The right finger carries a roller that grips the rim of a round casting. Taking x outward from the middle of the jaw's face, the face runs from x = −54 to 50 and is 86 mm high, with M10 threads at (±28, ±25) and 8 mm dowels at (0, ±25). The roller's axis stands upright at x = 99, 150.5 mm in front of that face. The roller is 52 mm across and 30 mm wide, has a 1 mm washer at each end, and turns on a 12 mm shoulder screw, 55 mm long with 16 mm of M10 thread. The casting pushes it outward with 2,182 N; its rim lies at x = 76, from 68 to 138 mm in front of the face. Fixed plates leave 98 mm of height, and an end plate passes 2 mm behind the plane of the face. The finger moves with the jaw, so it should be light; 40 a year.

A light finger that may change with the work is best milled from plate, here 70 mm of 6061, powder coated. One profile gives foot, shank and tip.

The shank stands out at x = 112 to 137, 36 mm clear of the rim, and the tip turns in by 35 degrees to reach the roller. A fork 32.4 mm wide holds roller and washers with 0.4 mm of play. The 12 mm hole ends 16 mm above the underside, so the screw seats on its shoulder with its tip flush.

The foot is 26 mm thick. At the jaw's edge it sees 2,182 × 137.5 mm = 300 N·m, or 38 MPa. The counterbores weaken it at the outer screws, where it reaches about 50 MPa. The load tries to lift the foot's inner end, with about 1.9 kN on each inner M10 screw. A 20 mm radius eases the corner between foot and shank.

The part in FreeCAD (millimetres):

```python
"""Right finger."""

import math
import FreeCAD as App
import Part
from FreeCAD import Vector

LEAD = 0.5
CLEAR = {4: 4.5, 5: 5.5, 6: 6.6, 8: 9, 10: 11}  # ISO 273 medium
SINK = {4: 8, 5: 10, 6: 11, 8: 14, 10: 17}  # counterbores for ISO 4762
FINGER_DOWEL = 8
SLIP = 0.02
FINGER_SCREWS = [(x, z) for x in (-28, 28) for z in (-25, 25)]  # x from the jaw's middle
FINGER_DOWELS = [(0, -25), (0, 25)]
FINGER_DOWEL_DEPTH = 9
FINGER_T, FOOT_T, FOOT_X, FINGER_SINK = 70, 26, -47, 11
SHANK_X, SHANK_W = 137, 25
HEEL_R, THROAT_R, KNEE_R = 2, 20, 14
ROLLER_AT, TIP_ANGLE = (99, -150.5), 35
KNEE_Y = ROLLER_AT[1] + (SHANK_X - SHANK_W / 2 - ROLLER_AT[0]) / math.tan(math.radians(TIP_ANGLE))
FORK_W, FORK_DEPTH = 32.4, 27.5
SHOULDER_D = 12
SHOULDER_THREAD = 16
SHOULDER_Z = SHOULDER_THREAD - FINGER_T / 2  # it seats on its shoulder, with its tip flush
WAYS = {"+Y": Vector(0, 1, 0), "-Y": Vector(0, -1, 0), "+Z": Vector(0, 0, 1)}


def drilled(shape, way, point, d, depth, lead=0):
    """The shape with a hole from a point on a face that looks along way."""
    into = WAYS[way] * -1
    shape = shape.cut(Part.makeCylinder(d / 2, depth, point, into))
    if lead:
        shape = shape.cut(Part.makeCone(d / 2 + lead, d / 2, lead, point, into))
    return shape


def counterbored(shape, way, point, d, sink, through):
    shape = drilled(shape, way, point, CLEAR[d], through)
    return drilled(shape, way, point, SINK[d], sink)


def near(shape, *points):
    """The upright edges of a blank that lie at these points."""
    return [min(shape.Edges, key=lambda e: e.CenterOfMass.distanceToPoint(p)) for p in points]


def finger_blank():
    a, half = math.radians(TIP_ANGLE), SHANK_W / 2
    roller = Vector(*ROLLER_AT, 0)
    across = Vector(math.cos(a), -math.sin(a), 0) * half
    along = Vector(math.sin(a), math.cos(a), 0) * half
    outer = Vector(SHANK_X, KNEE_Y - half * math.tan(a / 2), 0)
    inner = Vector(SHANK_X - SHANK_W, KNEE_Y + half * math.tan(a / 2), 0)
    throat = Vector(SHANK_X - SHANK_W, -FOOT_T, 0)
    heels = [Vector(SHANK_X, 0, 0), Vector(FOOT_X, 0, 0), Vector(FOOT_X, -FOOT_T, 0)]

    sides = Part.makePolygon([roller + across, outer, *heels, throat, inner, roller - across])
    tip = Part.Arc(roller - across, roller - along, roller + across).toShape()
    outline = Part.Face(Part.Wire(sides.Edges + [tip]))
    outline.translate(Vector(0, 0, -FINGER_T / 2))
    blank = outline.extrude(Vector(0, 0, FINGER_T))

    blank = blank.makeFillet(THROAT_R, near(blank, throat))
    blank = blank.makeFillet(KNEE_R, near(blank, inner, outer))
    return blank.makeFillet(HEEL_R, near(blank, *heels))


finger = finger_blank()

fork = Part.makeBox(2 * SHANK_W, 2 * FORK_DEPTH, FORK_W, Vector(-SHANK_W, -FORK_DEPTH, -FORK_W / 2))
fork.Placement = App.Placement(Vector(*ROLLER_AT, 0), App.Rotation(Vector(0, 0, 1), -TIP_ANGLE)) * fork.Placement
finger = finger.cut(fork)

shoulder = Vector(*ROLLER_AT, FINGER_T / 2)
finger = drilled(finger, "+Z", shoulder, SHOULDER_D, FINGER_T / 2 - SHOULDER_Z, LEAD)
finger = drilled(finger, "+Z", shoulder, 10, FINGER_T)  # M10 through the lower ear

for x, z in FINGER_SCREWS:
    finger = counterbored(finger, "-Y", Vector(x, -FOOT_T, z), 10, FINGER_SINK, FOOT_T)
for x, z in FINGER_DOWELS:
    finger = drilled(finger, "+Y", Vector(x, 0, z), FINGER_DOWEL + SLIP, FINGER_DOWEL_DEPTH, LEAD)

result = finger
Part.show(result)
```
